- Two of these stand in each wheel suspension of a small indoor robot. They hold a hanger plate below the chassis, while an arm moves between the two.
- Chassis underside to the hanger's upper face: 94 mm. Both sheets are 3 mm thick, with clearance holes for M6 bolts.
- A rocking arm swings round the post. Its hole is 19 mm in diameter, and its edges come up to 2.2 mm nearer as it swings. They must not touch the post.
- One post of each pair stands inside a coil spring of 21 mm inside diameter. The other carries two rubber stop rings, 26 mm outside and 8 mm thick, one at each end; their bore can be cut to suit.
- With the robot lifted, the arm hangs on the lower stop with less than 100 N.
- Close to the floor: dust and wet cleaning.
- 1,600 a year.

This is a spacer in tension with a clean outside, so it is turned from bar. Stainless 303 cuts freely and needs no paint or plating, which the rubber rings would rub off.

The arm's hole leaves 9.5 - 2.2 = 7.3 mm of radius. A 12 mm post uses 6 mm, so 1.3 mm stays free at full swing. It also stands 4.5 mm clear inside the spring, and the stop rings can be cut slightly small and stretched on.

The length is 94 mm, face to face. Each end has an M6 thread 16 mm deep, in a core hole 19 mm deep. An M6 x 16 bolt through the 3 mm sheet engages 13 mm, so it pulls tight before it bottoms. Both ends are the same, with 0.5 mm chamfers, so one part serves all four places either way up.

CAD program (CadQuery, mm):

```python
"""Guide post, upright as fitted. z = 0 is the floor; the chassis underside is at z = 128, the hanger's upper face at z = 34."""

import cadquery as cq

PAN_T = 3
CASTOR_H = 128
PAN_Z = CASTOR_H
HAT_H = 97
POST_D = 12
POST_TAP = 16
POST_EDGE = 0.5
POST_Z0, POST_Z1 = PAN_Z - HAT_H + PAN_T, PAN_Z


def tapped_m6(body, face, depth):
    return body.faces(face).workplane().cboreHole(5, 6, depth, depth + 3)


post = (
    cq.Workplane("XY", origin=(0, 0, POST_Z0))
    .circle(POST_D / 2)
    .extrude(POST_Z1 - POST_Z0)
    .edges("%CIRCLE")
    .chamfer(POST_EDGE)
)
post = tapped_m6(post, "<Z", POST_TAP)
post = tapped_m6(post, ">Z", POST_TAP)

result = post
```
